Each rail of a tyre rack needs an end fitting that joins it to a flat crossbar. Take the axis of the single M8 bolt as datum, with distances outboard from it.

1. The rail is rectangular steel tube, 20 mm wide and 35 mm deep with a 2.5 mm wall. Its end butts squarely on this part, centred 32 mm outboard at bolt height.
2. The crossbar is 35 mm deep and 6 mm thick. It has a 9 mm hole at 0, an 8.8 mm hole at 35 mm, and ends at 47.5 mm.
3. The tyres load the rail at a point 25.5 mm outboard and 14 mm up, with 279 N down and 245 N outward. The rail must not roll about the bolt.
4. Pushing the rack adds 24 N·m that tips the rail's end up or down.
5. An 18 mm washer sits under the nut on the rail's side.
6. Outdoors. 16,000 a year.

The load turns the rail about its bolt with 279 x 25.5 + 245 x 14 = 10.5 N·m. Friction alone shouldn't have to hold that, so the tab carries a peg for the crossbar's second hole, 35 mm out, where the force is about 300 N.

At 16,000 a year a progressive die pays: it pierces the 9 mm bolt hole, half-shears the peg, 8 mm in diameter and 2 mm high, and crops the tab from 35 x 6 mm S355 strip. The 24 N·m twists this strip to about 65 MPa. Pushing the peg out leaves 4 mm whole around it, and the 300 N shears it across its root, π / 4 x 8² = 50 mm², so the shear is only 6 MPa. The dent behind it falls inside the rail's bore, clear of the weld.

The tab is 60 mm long, from 12.5 mm inboard of the bolt to flush with the crossbar's end. That leaves 5.5 mm beyond the rail for the seam, and 13 mm between rail and washer.

The part in CadQuery (millimetres):

```python
"""Rail tab."""

import cadquery as cq

LEG_Y = 210  # from the rack's middle to the crossbar's second hole
STRIP_W = 35
STRIP_T = 6  # the corners take all lengthwise sway
CROSSBAR_L = 445
TAB_L = 60  # welded over the rail's end, behind the crossbar
BOLT_Y = 175
PEG_D = 8
PEG_H = 2
M8_HOLE = 9
TAB_END = CROSSBAR_L / 2 - BOLT_Y
PEG_X = LEG_Y - BOLT_Y

tab = (
    cq.Workplane("XY")
    .moveTo(TAB_END - TAB_L / 2, 0)
    .rect(TAB_L, STRIP_W)
    .moveTo(0, 0)
    .circle(M8_HOLE / 2)
    .extrude(STRIP_T)
)
peg = cq.Workplane("XY").moveTo(PEG_X, 0).circle(PEG_D / 2).extrude(PEG_H)

result = tab.union(peg.translate((0, 0, STRIP_T))).cut(peg)
```
